One of two equal gripper fingers; the second is turned half round to face it. Datum: the slider's outer end, the gripper's middle plane, along which both fingers move, and the guide block's front face.

- Slider: neck 5.45 wide, centred 10.5 beside the plane, ending 3 in front of the block; M3 threads at 3.25 and 14 from the outer end; a 3 mm dowel at 8.625, standing out 3.5
- Gripping face: 10 inward from the outer end, reaching 42 in front of the block
- Closed, the gripping faces meet and nothing else may touch
- Nothing beyond the slider's outer end
- 100 N grip, 31.5 in front of the block, for 5 million cycles
- Changed on the machine with a hexagon key, without readjustment
- Dry indoor use
- 2,000 a year

The slider sits 10.5 mm beside the plane along which the fingers move, so a foot has to reach across to it. The grip then twists the foot's root with 100 N x 27 mm = 2.7 N m. This root is the critical place, not the shank, which sees about 20 MPa in bending. It gets a round of 4 mm to the base, one of only 1 mm to the shank, and a web, and is estimated at 87 MPa, to be proved by a fatigue test.

The finger is milled from 6061 from both sides, then from the end that meets the slider for the channel, the slot and the screw holes, and hard-anodised. The shank is 12.5 mm wide and cranked 5 mm inward, to a tip 5 mm thick. Its base stays 1.5 mm behind the gripping face, so the tips meet first. The foot passes the other finger with about 0.2 mm.

A channel 2 mm deep fits over the neck and fixes the finger sideways. The dowel's hole is a cross slot, so it fixes only the position along the stroke. Under the screw heads 5 mm of metal remains.

The part in CadQuery (millimetres):

```python
"""Finger. Origin level with the tip, in the outer face and the centre plane; the foot reaches toward -y."""

import cadquery as cq

CLEARANCE = {2: 2.2, 2.5: 2.9, 3: 3.4}
LEAD_IN = 0.3  # chamfer of the channel's mouth
MOUTH = 0.25  # chamfer of the dowel slot's mouth
FINGER_REACH = 42
SLOT_Y = 10.5
SLIDER_PROUD = 3
FINGER_W, FINGER_GAP = 12.5, 1
FINGER_BASE, FINGER_NECK, FINGER_TIP, FINGER_CRANK = 8.5, 7, 5, 5
OUTER_CRANK_Z, INNER_CRANK_Z = (19, 28), (21, 26.5)
SCOOP_Z = (30, 32)
CRANK_R, TIP_R, FINGER_CHAMFER = 3.5, 2, 0.4
FOOT_L, FOOT_H, FOOT_OUT, FOOT_PASS = 17.5, 7, 15, 0.25  # FOOT_PASS: room for the other finger when they close
ROOT_R, SEAT_R, WEB_R = 4, 1, 4  # the grip twists the foot's root: its rounds to the base and to the shank, and the web between them
FINGER_SCREWS_X = (3.25, 14)
CHANNEL_W = 5.52  # as cut; hard-coated, it has 0.04 of play on the slider's neck
FINGER_SLOT = (3.04, 3.4)  # the dowel fixes the finger along the stroke, the channel alone across it
FINGER_H = FINGER_REACH - FINGER_GAP
FOOT_Z = FINGER_H - FOOT_H
WEB_X = FINGER_BASE + (FOOT_Z - SCOOP_Z[1]) * (FINGER_BASE - FINGER_NECK) / (SCOOP_Z[1] - SCOOP_Z[0])  # where the scoop's slope runs into the foot
FINGER_DOWEL_X = sum(FINGER_SCREWS_X) / 2
FINGER_OUTLINE = [
    (0, FINGER_H), (0, OUTER_CRANK_Z[1]), (FINGER_CRANK, OUTER_CRANK_Z[0]), (FINGER_CRANK, 0),
    (FINGER_CRANK + FINGER_TIP, 0), (FINGER_CRANK + FINGER_TIP, INNER_CRANK_Z[0]), (FINGER_NECK, INNER_CRANK_Z[1]),
    (FINGER_NECK, SCOOP_Z[0]), (FINGER_BASE, SCOOP_Z[1]), (FINGER_BASE, FINGER_H)]
FINGER_WEB = [(FINGER_BASE, SCOOP_Z[1]), (WEB_X, FOOT_Z), (FINGER_BASE + ROOT_R, FOOT_Z), (FINGER_BASE + ROOT_R, FINGER_H)]


def finger_root(flank):
    """Fills the inside corners where the foot meets the base and the shank."""
    base_round = (
        cq.Workplane()
        .box(FOOT_L, FOOT_L, FINGER_H, centered=False)
        .edges("|Z").fillet(ROOT_R)
        .translate((FINGER_BASE, -flank, 0))
    )
    shank_round = (
        cq.Workplane()
        .box(FOOT_L, FOOT_L, FOOT_L, centered=False)
        .edges("|X").fillet(SEAT_R)
        .translate((0, -FINGER_W / 2 - FOOT_L, FOOT_Z - FOOT_L))
    )
    return (
        cq.Workplane("XZ", origin=(0, ROOT_R - flank, 0))
        .polyline([(0, FINGER_H), (0, SCOOP_Z[1]), *FINGER_WEB]).close()
        .extrude(ROOT_R + SEAT_R - FOOT_PASS)
        .edges("|Y").filter(lambda e: abs(e.Center().x - WEB_X) < 0.1)
        .fillet(WEB_R)
        .cut(base_round)
        .cut(shank_round)
    )


flank, channel = FINGER_W / 2 + FOOT_PASS, SLIDER_PROUD - FINGER_GAP

# shank
finger = (
    cq.Workplane("XZ", origin=(0, FINGER_W / 2, 0))
    .polyline(FINGER_OUTLINE).close()
    .extrude(FINGER_W)
    .edges("|Y")
    .filter(lambda e: e.Center().x > 1 and OUTER_CRANK_Z[0] - 1 < e.Center().z < SCOOP_Z[0] + 1)
    .fillet(CRANK_R)
)
finger = (
    finger.edges()
    .filter(lambda e: e.Center().y > 1 or (e.Center().y < -1 and e.Center().z < SCOOP_Z[0] - 1))
    .chamfer(FINGER_CHAMFER)
)
finger = finger.intersect(
    cq.Workplane("YZ", origin=(0, 0, FINGER_H))
    .rect(FINGER_W + 0.02, 2 * FINGER_H)
    .extrude(FOOT_L)
    .edges("|X").fillet(TIP_R)
)

# foot
foot = (
    cq.Workplane(origin=(0, 0, FOOT_Z))
    .polyline([
        (0, -FOOT_OUT), (FOOT_L, -FOOT_OUT), (FOOT_L, -flank),
        (FINGER_BASE, -flank), (FINGER_BASE, -FINGER_W / 2), (0, -FINGER_W / 2)])
    .close()
    .extrude(FOOT_H)
)
finger = finger.union(foot).faces("<Y").edges("|Z").chamfer(FINGER_CHAMFER)
finger = finger.union(finger_root(flank))

# channel, sits astride the slider's neck
finger = finger.cut(
    cq.Workplane("YZ", origin=(0, -SLOT_Y, FINGER_H))
    .polyline([
        (-CHANNEL_W / 2 - LEAD_IN, 0), (-CHANNEL_W / 2, -LEAD_IN), (-CHANNEL_W / 2, -channel),
        (CHANNEL_W / 2, -channel), (CHANNEL_W / 2, -LEAD_IN), (CHANNEL_W / 2 + LEAD_IN, 0)])
    .close()
    .extrude(FOOT_L)
)

# dowel slot
seat = FINGER_H - channel
finger = finger.cut(
    cq.Workplane(origin=(FINGER_DOWEL_X, -SLOT_Y, seat))
    .slot2D(FINGER_SLOT[1], FINGER_SLOT[0], 90)
    .extrude(-FOOT_H)
)
finger = finger.edges(
    cq.selectors.BoxSelector(
        (FINGER_DOWEL_X - 2, -SLOT_Y - 2, seat - 0.1),
        (FINGER_DOWEL_X + 2, -SLOT_Y + 2, seat + 0.1))
).chamfer(MOUTH)

# screw holes
finger = finger.cut(
    cq.Workplane(origin=(0, 0, seat))
    .pushPoints([(x, -SLOT_Y) for x in FINGER_SCREWS_X])
    .circle(CLEARANCE[3] / 2)
    .extrude(-FOOT_H)
)

result = finger
```
